The carriage of a laser cutter straddles its beam with one upright plate in front and one behind, which carries the cutting head. Both plates run on guides along y. This part joins the two over the top and passes the drive belt's pull, up to 1500 N either way, into them. With the datum at the belt clamp's centre on the part's underside, the front plate's top edge runs from x = -82 to -70 mm, with M5 threads at x = -76 and y = -60, 0 and 60. The rear plate's face stands at x = 70; M5 screws come through it 6 mm above the datum, at y = -86, -30 and 26. The clamp below holds the belt 30 mm under the datum and hangs on four M6 screws at x = ±22, y = ±55. The pair at y = 55 must slide 12 mm along y to tension the belt. Ten are needed a year.

Two carriage plates have to meet this piece squarely, so it is milled from 6061 plate in two set-ups. It measures 152 x 200 mm and is 12 mm thick.

It lies on top of the front plate and butts against the rear one. That gives two kinds of joint: three clearance holes from above at the front, and three M5 threads in the rear edge. A 5 mm thread in a 12 mm edge leaves 3.5 mm on each side, and of its 16 mm depth the screws fill 13.5 mm, 2.7 diameters. The front plate slides freely and carries little, so nearly all of the belt's 1500 N goes through the three rear screws, 500 N each. The belt runs 36 mm below them, which adds up to 1500 x 36 / 112 = 482 N up or down on the outer two, about 695 N in all. It also runs 70 mm in front of the joint, which pulls on an outer screw with up to 1500 x 70 / 112 = 940 N. Tightened to 6 kN, with friction of 0.15, that screw still grips with 0.15 x (6000 - 940) = 760 N, so the joint doesn't slip.

The fixed clamp screws pass through 6.6 mm holes. The sliding pair has slots 18.6 mm long and 6.6 mm wide, which give exactly the 12 mm of take-up. Both can be tightened from above once the belt is tensioned.

CAD program (CadQuery, mm):

```python
"""Carriage bridge."""

import cadquery as cq

CLEAR = {3: 3.4, 4: 4.5, 5: 5.5, 6: 6.6, 8: 9}
PROFILE = 80
HALF = PROFILE / 2
GUIDES = {25: (23, 22, 6, 11, 9, 48, 40, 84, 35, 35), 20: (20, 17.5, 5, 9.5, 8.5, 44, 30, 77.5, 36, 32), 15: (15, 15, 4, 7.5, 5.3, 34, 28, 61.4, 26, 26)}
CLAMP_HOLES = [(x, y) for x in (-55, 55) for y in (-22, 22)]
FIXED_HOLES, SLIDING_HOLES, TAKE_UP = CLAMP_HOLES[:2], CLAMP_HOLES[2:], 12
MILLED = 12
CARRIAGE_WIDTH = 200
CHEEK = HALF + GUIDES[20][6]
BRIDGE_HOLES, CHEEK_HOLES = (-86, -30, 26), (-60, 0, 60)

plate = (
    cq.Workplane("XY")
    .center(-MILLED / 2, 0)
    .rect(2 * CHEEK + MILLED, CARRIAGE_WIDTH)
    .extrude(MILLED)
    .edges("|Z")
    .fillet(2)
    .faces(">Z")
    .workplane(origin=(0, 0, 0))
    .pushPoints([(x, y) for y, x in FIXED_HOLES])
    .hole(CLEAR[6])
    .pushPoints([(x, y) for y, x in SLIDING_HOLES])
    .slot2D(CLEAR[6] + TAKE_UP, CLEAR[6], 90)
    .cutThruAll()
    .pushPoints([(-CHEEK - MILLED / 2, y) for y in CHEEK_HOLES])
    .hole(CLEAR[5])
)

bridge_holes = (
    cq.Workplane("YZ", origin=(CHEEK, 0, MILLED / 2))
    .pushPoints([(y, 0) for y in BRIDGE_HOLES])
    .circle(5 / 2)
    .extrude(-16)
)

result = plate.cut(bridge_holes)
```
